At the fingertip end of an air-driven finger, a bellows has to be closed and held. Datum: its end at x = 0, fingertip toward +x, cloth at z = 0. The bellows is TPU with a 10.3 mm bore, round ribs 18 mm across at a pitch of 2 mm, and its axis at z = 9.5. Bellows and part lie in a knit sleeve 0.4 mm thick, 20 mm wide and 19 mm high outside, whose toe is round and ends at x = 10; the part should fill it out. Through the cloth come two 2.5 mm studs at x = -3, y = ±7.4, and two screws, ST2.2, at x = 4, y = ±5, reaching up to z = 6.3. Air pushes toward the fingertip with up to 17.3 N and pulls back with 9.4 N. It travels with the finger, so keep it light. The yearly need is 15,000.

The thrust acts 9.5 mm above the cloth and tips the plug forward with 17.3 x 9.5 = 164 N·mm. Two screws in the sole, ahead of its wall, hold it down; two feet with stud holes, behind the wall and under the bellows, help to take the push.

ABS suits tapping screws and a solvent-bonded bellows, and 15,000 a year justify a mould. The spigot is 10.6 mm at its foot, tapers toward its end and is 5 mm long, so the 10.3 mm bellows stretches over it.

The nose is a round dome of 9.6 mm radius, which fills the toe inside the knit. Solid, it would be heavy and sink as it cools, so a hollow 6 mm wide opens downward between the screws and leaves 1.2 mm of wall at front and back. The screw holes run up to z = 12.5, past the screws' ends. Beside them the ABS is still up to 4 mm thick: it sinks a little there, under the knit, and the mould has to hold pressure and cool for that thickness. A slide from below forms hollow and holes.

CAD program (CadQuery, mm):

```python
"""Tip plug."""

import math
import cadquery as cq

DRAFT = 1  # of moulded faces, degrees
SLEEVE_W, SLEEVE_H, SLEEVE_T = 20, 19, 0.4
AXIS_Z = SLEEVE_H / 2  # the bellows' centre line
WEB_T = 1.2
SPIGOT_D, SPIGOT_L = 10.6, 5  # the tube is pushed on by two ribs and solvent-bonded
RAIL_L, RAIL_Y, RAIL_T, RAIL_BLEND = 5.5, 5.2, 1.5, 0.4  # the feet under the bellows: reach, inner edge, thickness, and their blend into the wall
RAIL_Z = SLEEVE_T + RAIL_T
STUD_X = 3
STUD_Y = 7.4
STUD_HOLE = 2.5
POST_AT = (4, 5)
END_PILOT = 1.75
NOSE_HOLLOW = 6
NOSE_PILOT_Z = 12.5


def tan(degrees):
    return math.tan(math.radians(degrees))


def nose(inset):
    """The round end of the sleeve's section."""
    r, spring = SLEEVE_W / 2 - inset, SLEEVE_H - SLEEVE_W / 2
    return (
        cq.Workplane("YZ")
        .moveTo(0, inset)
        .lineTo(-r, inset)
        .lineTo(-r, spring)
        .threePointArc((-r * math.sqrt(0.5), spring + r * math.sqrt(0.5)), (0, spring + r))
        .close()
        .revolve(180, (0, 0, 0), (0, 1, 0))
    )


def rail():
    """A foot that reaches under the bellows, toward -x; its underside rises with draft."""
    wide = SLEEVE_W / 2 - SLEEVE_T - RAIL_Y
    rows = [(0, wide, RAIL_T + RAIL_BLEND), (-WEB_T, wide - 0.03, RAIL_T), (-RAIL_L, wide - 0.15, RAIL_T - 0.1)]
    sections = [
        cq.Sketch().rect(w, high).moved(cq.Location(cq.Vector(0, high / 2 + abs(x) * tan(DRAFT / 2), x)))
        for x, w, high in rows
    ]
    return (
        cq.Workplane("YZ", origin=(0, RAIL_Y + wide / 2, SLEEVE_T))
        .placeSketch(*sections)
        .loft(ruled=True)
    )


def spigot():
    """For the bellows' end, along -x."""
    r, bore = SPIGOT_D / 2, SPIGOT_D / 2 - WEB_T
    return (
        cq.Workplane("XY", origin=(0, 0, AXIS_Z))
        .polyline([(0, bore - 0.1), (-SPIGOT_L, bore), (-SPIGOT_L, r - 0.35), (-SPIGOT_L + 0.8, r - 0.05), (0, r)])
        .close()
        .revolve(360, (0, 0, 0), (1, 0, 0))
    )


def tip_hollow():
    """The room in a tip plug's nose between its screws, open below."""
    r, spring, lean = SLEEVE_W / 2 - SLEEVE_T - WEB_T, SLEEVE_H - SLEEVE_W / 2, tan(DRAFT)
    dome = (
        cq.Workplane("XZ")
        .lineTo(0, spring + r - spring * lean)
        .radiusArc((r - spring * lean, spring), r)
        .lineTo(r, 0)
        .close()
        .revolve(360, (0, 0, 0), (0, 1, 0))
    )
    room = (
        cq.Workplane("XY")
        .center(WEB_T + SLEEVE_W / 2, 0)
        .rect(SLEEVE_W, NOSE_HOLLOW)
        .extrude(SLEEVE_H, taper=DRAFT)
    )
    return dome.intersect(room)


def make_tip_plug():
    """Shuts a bellows' end and fills the sleeve's toe. Its feet take two studs behind the wall, and its sole two screws ahead of it"""
    foot = rail()
    studs = (
        cq.Workplane("XY")
        .pushPoints([(-STUD_X, -STUD_Y), (-STUD_X, STUD_Y)])
        .circle(STUD_HOLE / 2)
        .extrude(RAIL_Z, both=True)
    )
    pilots = (
        cq.Workplane("XY", origin=(0, 0, SLEEVE_T))
        .pushPoints([(POST_AT[0], -POST_AT[1]), POST_AT])
        .circle((END_PILOT + 0.1) / 2)
        .extrude(NOSE_PILOT_Z - SLEEVE_T, taper=DRAFT / 2)
    )
    return (
        nose(SLEEVE_T)
        .cut(tip_hollow())
        .union(spigot())
        .union(foot)
        .union(foot.mirror("XZ"))
        .cut(studs)
        .cut(pilots)
    )


result = make_tip_plug()
```
